Rear wall of the top cable wireway in a 508 mm wide switchgear section. It ties two rails, holds up the ceiling pan and backs the earth bar. One design for all sections; 2,000 a year, indoors.

In mm: x from either side (L: left), y from the front, z from the pan's top.
- Rails: front faces y 186, x 2–27; No. 10 screws at x 16, z 35 and 125.
- Pan: No. 10 screws at L 40 and L 345, y 170.
- Roof angles: underside z 150.5; in the corners they fill x 0–11 above z 135.5.
- Earth bar, 50.8 high, 1.5 kg: on bare metal in front, middle z 80. 3/8-inch bolts at x 16, 50.8 and 82.55; 1/2-inch at L 322.8 and L 367.2; 1/4-inch screw tips, L 165–290, every 25.
- A copper link, 44 high, lies directly on the bar's back, L 111–151.

The wall and the ledge that holds the pan come from one bend in 2 mm DC01, laser-cut and painted, with the earth contact areas masked.

The wall is 494 mm wide, so it laps each rail by 20 mm, and 149 high, which leaves 1.5 mm under the roof angles. Its top corners are notched to keep the same 1.5 mm from the angles' legs and root radii. The foot reaches 24 mm forward and lies on the pan, whose screws go in from above.

Along the earth bar's middle the wall is pierced for everything that passes through the bar: 10.5 mm holes for the 3/8-inch bolts, 14.3 for the lug's and 10 for the tips of the 1/4-inch screws. The link must touch copper, not steel, so it gets a window 48 mm high, 2 mm clear above and below. Every section has the full set of holes, used or not, which keeps it to one part.

The model, in CadQuery:

```python
"""Wireway baffle. Rear wall of the top wireway; its foot carries the top pan. The ground bus lies on bare lands of it, and the baffle on bare lands of the rails.

The model's x = 0 is the section's middle, y = 0 the rails' front faces and z = 0 the pan's top; heights in the constants count from the section's base."""

import cadquery as cq

WIDTH = 508
HEIGHT = 2286
CENTRE = WIDTH / 2
SHEET, THIN = 2, 1.5
RELIEF = 3
CLEAR_10 = 5.5
CLEAR_38 = 10.5  # hole for 3/8-16
SIDE_TOP = HEIGHT - THIN
TOP_ANGLE = (30, 20)
TOP_ANGLE_T = 5
TOP_ANGLE_ROOT, TOP_ANGLE_ROOM = 4, 1.5  # its root radius, and the gap that the baffle leaves to flange, leg and root
WIREWAY_Z = (77, HEIGHT - 77)  # middles of the horizontal wireways
RAIL_Y = 186
RAIL_HOLE_X = 16
TOP_PAN_Z = 2127
BAFFLE_Z = TOP_PAN_Z + SHEET
BAFFLE_WIDTH, BAFFLE_FOOT = 494, 24
BAFFLE_HEIGHT = SIDE_TOP - TOP_ANGLE_T - TOP_ANGLE_ROOM - BAFFLE_Z
BAFFLE_SCREW_Z = (WIREWAY_Z[1] - 45, WIREWAY_Z[1] + 45)
BAFFLE_FOOT_HOLES = [(40, 170), (345, 170)]
SPLICE_HOLE_X = (50.8, 82.55)
STAND_X = 143
GROUND_Z = WIREWAY_Z[1]
NEMA_HOLE, NEMA_PITCH, NEMA_X = 14.3, 44.45, 345  # NEMA two-hole pad for the incoming earth lug
NEMA_HOLE_X = [NEMA_X + way * NEMA_PITCH / 2 for way in (-1, 1)]
LOAD_EARTH_X = [165 + 25 * k for k in range(6)]  # 1/4-20 threads in the ground bus; the baffle only clears the screws' tips
GROUND_SPLICE_X = SPLICE_HOLE_X  # from either side of the section
TIP_ROOM = 10
LINK_WIDTH = 44
LINK_EDGE = 11
LINK_BOLT_X = 140
BLADE_T = 4.76
BLADE_X = CENTRE - STAND_X - BLADE_T


def both(x):
    """A distance from either side of a section."""
    return x, WIDTH - x


def circles(plane, d, places, depth):
    return cq.Workplane(plane).pushPoints(places).circle(d / 2).extrude(depth)


BAFFLE_SCREWS = [(x, z) for x in both(RAIL_HOLE_X) for z in BAFFLE_SCREW_Z]

t, bus = SHEET, GROUND_Z - BAFFLE_Z
bonds = [x for edge in (RAIL_HOLE_X, *GROUND_SPLICE_X) for x in both(edge)]

baffle = (
    cq.Workplane("YZ")
    .polyline([(-BAFFLE_FOOT, 0), (0, 0), (0, BAFFLE_HEIGHT), (-t, BAFFLE_HEIGHT), (-t, t), (-BAFFLE_FOOT, t)])
    .close()
    .extrude(BAFFLE_WIDTH / 2, both=True)
    .edges(cq.selectors.NearestToPointSelector((0, 0, 0)))
    .fillet(2 * t)
    .edges(cq.selectors.NearestToPointSelector((0, -t, t)))
    .fillet(t)
)

# its top corners are notched round the legs and roots of the top angles
notch = 2 * (TOP_ANGLE_T + TOP_ANGLE_ROOT + TOP_ANGLE_ROOM), 2 * (TOP_ANGLE[1] + TOP_ANGLE_ROOM)
baffle = baffle.cut(
    cq.Workplane("XZ")
    .pushPoints([(x - CENTRE, SIDE_TOP - BAFFLE_Z) for x in both(SHEET)])
    .rect(*notch)
    .extrude(t)
    .edges("|Y")
    .fillet(t)
)

baffle = baffle.cut(circles("XZ", CLEAR_10, [(x - CENTRE, z - BAFFLE_Z) for x, z in BAFFLE_SCREWS], t))
baffle = baffle.cut(circles("XY", CLEAR_10, [(x - CENTRE, y - RAIL_Y) for x, y in BAFFLE_FOOT_HOLES], t))
for d, places in ((CLEAR_38, bonds), (NEMA_HOLE, NEMA_HOLE_X), (TIP_ROOM, LOAD_EARTH_X)):
    baffle = baffle.cut(circles("XZ", d, [(x - CENTRE, bus) for x in places], t))

link = BLADE_X - CENTRE, LINK_BOLT_X + LINK_EDGE + RELIEF - CENTRE
baffle = baffle.cut(
    cq.Workplane("XZ")
    .center((link[0] + link[1]) / 2, bus)
    .rect(link[1] - link[0], LINK_WIDTH + 2 * t)
    .extrude(t)
    .edges("|Y")
    .fillet(t)
)

result = baffle
```
